The fork that joins a sewer robot's arm to its shoulder and swings from 20° down to 90° up. Origin on the lift axis in the middle plane; x toward the arm, y left, z up, mm.
- Shoulder tongue: bush faces at y = ±29.9, nose radius 54.5. Recess round the fork: radius 59.
- Lift pin 16, from y = -50 to 41, with a 20 head at -50.
- Cylinder pin 14 at (-20.6, -28.3), y = ±40, fitted from the left; 6.4 kN.
- M5 set screws from below at y = 35 hold both pins.
- Arm face at x = 71: M6 threads at y = ±16, dowels 6 at y = 0, all at z = 20 and -40. Its outline has radius 60 about z = -9, cut at 36 and -62, and on the left at y = 50.
- A 9 mm cable leaves the shoulder at (-59, 43, 10), slanting to the left, and passes the lift axis at y = 50; the middle of a 12 mm hose passes the right flank at (49, -66, 10).
- Wet, gritty; light. 40 yearly.

I mill the fork from one block of 6061 and anodise it. One piece keeps both pin holes in line, because each is reamed in both cheeks at once.

The cheeks stand 60 apart, 0.1 off each bush. Their ends have a radius of 56, which leaves 3 to the shoulder's recess. The bridge starts at x = 56, 1.5 clear of the tongue's nose, and is 15 thick. Countersunk M6 screws go through it from inside the fork, so nothing stands up where the tongue swings.

The left cheek is only 11 thick, flat at y = 41, so that the cable passes the lift axis with 4.5 to spare. It still carries half the cylinder's force: 3.2 kN on 14 × 10 mm is 23 MPa. A sharp outer edge on its round end would cut 1 into the cable where that leaves the shoulder. So this edge has a chamfer of 6, which clears the cable by about 1. It follows the whole round, because the arm's swing brings one part of the edge after another past the cable. The right cheek can be thick, and sinks the lift pin's head.

Ahead of x = 43 the round flanks flare to meet the arm's outline; a ball mill cuts them. With the arm level, the hose clears them by 3 at its closest, near the arm face, and the scallop of 8 radius lies 12 above it. But the hose can shift on the flank as the arm swings, so the scallop stays until the hose has been watched from 20° down to 90° up.

CAD program (CadQuery, mm):

```python
"""Yoke. The origin is 245 behind the lift axis: the brief's x = 0 is x = 245 here."""

import math
import cadquery as cq

FAR = 100  # beyond any face of the body
LEAD_IN = 0.5
LIFT_X = 245
CRANK_R = 35
CRANK_ANGLE = -126
CRANK_D = 14
PIVOT_D = 16
PIN_SCREW_Y = 35
PIN_FLAT = 0.8
YOKE_R, YOKE_END_R, YOKE_GAP, YOKE_FLARE_X, BRIDGE_X, ARM_X, YOKE_FAR_Y = 55.5, 56, 30, 288, 301, 316, 41
YOKE_CHAMFER = 6  # on the outer edge of the left cheek's round end
FORK_R = 60
FORK_Z = -9
ARM_TOP = 36
ARM_BOTTOM = -62
FAR_CHEEK_Y = 50
YOKE_SCREW_ZS, YOKE_DOWEL_D = (20, -40), 6
YOKE_SCREW_D = 6
CLEARANCE = {2: 2.4, 2.5: 2.9, 3: 3.4, 4: 4.5, 5: 5.5, 6: 6.6, 8: 9}
SUNK_HEAD = 2.24
SIDES = (-1, 1)


def polar(r, angle):
    return r * math.cos(math.radians(angle)), r * math.sin(math.radians(angle))


CRANK = (LIFT_X + polar(CRANK_R, CRANK_ANGLE)[0], polar(CRANK_R, CRANK_ANGLE)[1])

# Round body, flared toward the arm
rear = LIFT_X - YOKE_END_R
flare = (
    cq.Workplane("YZ", origin=(YOKE_FLARE_X, 0, 0))
    .circle(YOKE_R)
    .workplane(offset=ARM_X - YOKE_FLARE_X)
    .center(0, FORK_Z)
    .circle(FORK_R)
    .loft(ruled=True)
)
yoke = (
    cq.Workplane("YZ", origin=(rear - 1, 0, 0))
    .circle(YOKE_R)
    .extrude(YOKE_FLARE_X - rear + 1)
    .union(flare)
)

# Side view
side_view = (
    cq.Workplane("XZ", origin=(0, FAR, 0))
    .polyline([
        (LIFT_X, ARM_BOTTOM), (ARM_X, ARM_BOTTOM), (ARM_X, ARM_TOP),
        (BRIDGE_X - 2, ARM_TOP), (LIFT_X + 20, 52), (LIFT_X, 52),
    ])
    .close()
    .extrude(2 * FAR)
    .union(cq.Workplane("XZ", origin=(LIFT_X, FAR, 0)).circle(YOKE_END_R).extrude(2 * FAR))
)
yoke = yoke.intersect(side_view)

# Gap between the cheeks
yoke = yoke.cut(cq.Workplane("XY").box(BRIDGE_X, 2 * YOKE_GAP, 2 * FAR, centered=(False, True, True)))

# Outer face of the left cheek
beside = (
    cq.Workplane("XY", origin=(0, 0, -FAR))
    .polyline([
        (0, YOKE_FAR_Y), (BRIDGE_X - 8, YOKE_FAR_Y), (ARM_X + 5, FAR_CHEEK_Y + 2.5),
        (ARM_X + 5, FAR), (0, FAR),
    ])
    .close()
    .extrude(2 * FAR)
    .edges(cq.selectors.NearestToPointSelector((BRIDGE_X - 8, YOKE_FAR_Y, 0)))
    .fillet(30)
)
yoke = yoke.cut(beside)

# The left cheek's round end is chamfered about the lift axis, so that its edge stays off the cable at every angle of the arm
edge = (
    cq.Workplane("YZ", origin=(LIFT_X, 0, 0))
    .polyline([
        (YOKE_FAR_Y + 1, -YOKE_END_R - 1),
        (YOKE_FAR_Y - YOKE_CHAMFER - 1, -YOKE_END_R - 1),
        (YOKE_FAR_Y + 1, -YOKE_END_R + YOKE_CHAMFER + 1),
    ])
    .close()
    .revolve(180, (0, 0), (1, 0))
)
yoke = yoke.cut(edge)

# Scallop above the return hose
c = 8 * math.sqrt(0.5)
scallop = (
    cq.Workplane("XZ", origin=(LIFT_X + 49, 0, YOKE_R + 4))
    .moveTo(-16, 0)
    .threePointArc((-8 - c, c), (-8, 8))
    .lineTo(8, 8)
    .threePointArc((8 + c, c), (16, 0))
    .close()
    .revolve(360, (0, 0), (1, 0))
    .rotate((0, 0, 0), (1, 0, 0), 68)
)
yoke = yoke.cut(scallop)

# Pivot and crank pin bores
yoke = (
    yoke.copyWorkplane(cq.Workplane("XZ", origin=(LIFT_X, -58, 0)))
    .cboreHole(PIVOT_D, 20.5, 8)
)
yoke = (
    yoke.copyWorkplane(cq.Workplane("ZX", origin=(CRANK[0], YOKE_FAR_Y, CRANK[1])))
    .cskHole(CRANK_D, CRANK_D + 2 * LEAD_IN, 90, depth=YOKE_FAR_Y + 40.5)
)

# Grub screws that hold the pins, from below
for (x, z), d in (((LIFT_X, 0), PIVOT_D), (CRANK, CRANK_D)):
    seat_z = z - d / 2 + PIN_FLAT - 6
    below = cq.Plane(origin=(x, PIN_SCREW_Y, seat_z - 35), xDir=(1, 0, 0), normal=(0, 0, -1))
    yoke = yoke.copyWorkplane(cq.Workplane(below)).cboreHole(5, 6.5, 35, depth=35 + 6 + 3)

# Dowels and countersunk screws through the bridge
bridge = cq.Workplane(cq.Plane(origin=(BRIDGE_X, 0, 0), xDir=(0, -1, 0), normal=(-1, 0, 0)))
yoke = (
    yoke.copyWorkplane(bridge)
    .pushPoints([(0, z) for z in YOKE_SCREW_ZS])
    .hole(YOKE_DOWEL_D)
)
yoke = (
    yoke.copyWorkplane(bridge)
    .pushPoints([(side * 16, z) for side in SIDES for z in YOKE_SCREW_ZS])
    .cskHole(CLEARANCE[YOKE_SCREW_D], SUNK_HEAD * YOKE_SCREW_D, 90)
)

result = yoke
```
